Between a cylinder's rod and its piston we need a disc that also serves as the stop at full stroke. The 12.94 mm rod neck passes through it. In front it bears on the rod's shoulder, 19.94 mm across. Behind, it bears on the piston's hub, 37.8 mm across, and closes an O-ring recess of 15.4 mm there. The nut clamps the stack with 12.5 kN.

A ring magnet 61 mm across surrounds the hub, 0.2 mm behind the hub's face. It is brittle and must never touch the cover.

At full stroke the disc enters a recess in the cover, 54 mm across and 5 mm deep. A 30 mm hole and an 8 mm groove interrupt its floor. The thrust there is 3,117 N. A clamp that stalls just short of it also bends the joint at the rod's shoulder with 39 N m. Up to 7 mm of thickness is available. 4,000 a year.

The disc must reach the recess's floor before anything behind it reaches the rim. At 5.8 mm thick it holds the hub 0.8 mm and the magnet 1.0 mm clear of the cover.

The outside is 52 mm, which leaves 1 mm all round in the recess for air. It bears on the floor with more than 1,100 mm², so the thrust gives less than 3 MPa.

The rod's shoulder is the tight spot. Between the 0.4 mm chamfer of the bore and the shoulder's edge lie 163 mm². Clamp and thrust together give 15.6 kN/163 mm² = 96 MPa, and the bending adds 65 MPa at the edge. 6061-T6 bears that, and it doesn't short-circuit the magnet as steel would.

It is turned from bar and faced on both sides, since both faces set the stack square. The bore's chamfer ends at 13.8 mm, inside the O-ring's recess.

The model, in CadQuery:

```python
"""Magnet holder."""

import cadquery as cq

STROKE = 100
STOP_Z = 150
ROD_NECK_Z = STOP_Z - STROKE
NECK_D = 13
MAGNET_Z = 37
MAGNET_L = 7
MAGNET_PLAY = 0.2  # the nut's load passes through the hub, and spares the brittle magnet
HOLDER_Z, HOLDER_D = MAGNET_Z + MAGNET_L + MAGNET_PLAY, 52


def ring_section(bore, outside, length, edge):
    """The half section of a ring on z = 0, chamfered all round."""
    return (
        cq.Sketch()
        .push([((bore + outside) / 4, length / 2)])
        .rect((outside - bore) / 2, length)
        .reset()
        .vertices()
        .chamfer(edge)
        .reset()
    )


holder = (
    cq.Workplane("XZ")
    .placeSketch(ring_section(NECK_D, HOLDER_D, ROD_NECK_Z - HOLDER_Z, 0.4))
    .revolve(360, (0, 0, 0), (0, 1, 0))
)

result = holder
```
